This is the coolant return from a radiator to the pump on a diesel engine. Both stubs are 38 mm, and hoses of 38 bore join the pipe at each end, each needing 28 mm of straight pipe under it. A ring of 2 mm wire, drawn as a part of its own, is welded round the pipe 2.5 mm from each end before plating, so that the hose and its clip can't slide off.

The datum is the end of the radiator's stub, which points along +x toward the engine. The pump's stub ends at x 189, y −86, z 300. It points along +y, turned 7° back toward the radiator. Between them stands a fan guard, a disc of 266 radius centred on y −195, z 290, whose back reaches x 139.

The engine rocks on rubber mounts and the radiator doesn't, so leave at least 76 mm of free hose at the radiator. The pipe rides with the engine and no bracket is planned. Coolant is at 1 bar and near 90 °C. Quantity is 1,200 a year.

The route has to leave the pump sideways, drop behind the fan guard and turn forward to the radiator. A moulded hose that long could sag into the fan guard, so I use steel tube, 38 × 2, bent in one piece and zinc plated.

From the pump it runs out to y 55, drops, leans back to y 0 and turns forward at the radiator stub's height. That takes three bends. The drop is at x 171, so the tube's front passes 13 mm behind the guard.

All bends share a 57 mm radius, one and a half diameters, so one bending tool does them. The last leg is 89 mm long, and the bend leaves 32 mm straight for the 28 mm of hose. A two-diameter bend would leave only 13. The pipe ends 82 mm from the radiator's stub, which gives the free hose that takes the rocking.

CAD program (CadQuery, mm):

```python
"""Water pipe.

The solid's origin is the middle of the pipe's end at the pump: x 188, y -78, z 300 from the end of the radiator's stub, with the same axes.
The places below are measured in the whole generator set, where the radiator's stub ends at (169, 195, 840).
"""

import cadquery as cq

WATER_D = 38
LOW_HOSE = (195, 840)
PIPE_WALL = 2
WATER_BEND = 1.5 * WATER_D


def toward(a, b, distance):
    return cq.Vector(a) + (cq.Vector(b) - cq.Vector(a)).normalized() * distance


PUMP_INLET, LOW_CORNER = (368, 30, 1140), (340, 250, 1140)
WATER_PIPE = [toward(PUMP_INLET, LOW_CORNER, 88), LOW_CORNER, (*LOW_CORNER[:2], 985), (LOW_CORNER[0], *LOW_HOSE), (251, *LOW_HOSE)]


def pipe(path, d, bore, r):
    line = cq.Wire.makePolygon(path).fillet(r)
    section = cq.Plane(origin=path[0], normal=path[1] - path[0])
    return cq.Workplane(section).circle(d / 2).circle(bore / 2).sweep(line)


path = WATER_PIPE
d = WATER_D
bore = WATER_D - 2 * PIPE_WALL
r = WATER_BEND

result = pipe([cq.Vector(p) - cq.Vector(path[0]) for p in path], d, bore, r)
```
